A 7.2 mm power cable leaves a plastic outlet on a motor that must meet IP65, with splashed water and oil. Seal it, and also the two M2 screws that pass through the same wall, 7.5 mm either side of the cable.

Take the wall's inner face as datum. Into the wall runs a 45° conical seat, 10 mm across at the datum and 1.2 deep, which ends in a 7.6 mm hole. Inside, a flat steel plate of 19.6 x 11 mm is drawn up by the screws until it stands 1.2 mm from the datum. The screw bosses beside it leave 19.8 mm. The outlet is fitted along the cable by hand. We build 20,000 motors a year.

Three leak paths meet at one wall, so one piece should close all of them. I join a cone for the cable to a flat flange for the screws and mould both in NBR, which stands oil.

The cone is 10 mm at its foot and 1 mm high, 0.2 short of the seat's depth, so it wedges on the 45° face before its nose reaches the bottom. As the plate is drawn up, the cone is driven inward onto the jacket. The bore is 6.6 mm, 0.6 under the cable, so it grips even before clamping.

The flange is 1.5 mm thick and is squeezed to 1.2, a fifth of its thickness. At 19.2 x 10.6 mm it stays within the plate's edges and has room to spread. Its two 1.6 mm holes close round the M2 threads. One flat back face gives the mould a simple parting line.

The model, in CadQuery:

```python
"""Power grommet."""

import cadquery as cq

POWER_OUTLET = (32, 16, 7.2)  # length, height, cable
EXIT_WALL = 2.5
GROMMET_D = 10
GROMMET_T = 1.5
GROMMET_GRIP = 0.6
CLAMP_L = 19.6
CLAMP_W = 11
CLAMP_SCREW_X = 7.5
M2_CORE = 1.6


def seat_depth(cable):
    """Depth of the grommet's 45 degree seat: it runs to the edge of the cable's hole, 0.2 clear of the cable all round, but stays at least 1 short of the outer face."""
    return min((GROMMET_D - cable) / 2 - 0.2, EXIT_WALL - 1)


cable = POWER_OUTLET[2]

nose = seat_depth(cable) - 0.2
bush = (
    cq.Workplane("XY")
    .rect(CLAMP_L - 0.4, CLAMP_W - 0.4)
    .extrude(-GROMMET_T)
    .edges("|Z")
    .fillet(2)
    .union(cq.Workplane(obj=cq.Solid.makeCone(GROMMET_D / 2, GROMMET_D / 2 - nose, nose)))
    .faces(">Z")
    .workplane(origin=(0, 0, 0))
    .hole(cable - GROMMET_GRIP)
    .pushPoints([(-CLAMP_SCREW_X, 0), (CLAMP_SCREW_X, 0)])
    .hole(M2_CORE)
)

result = bush
```
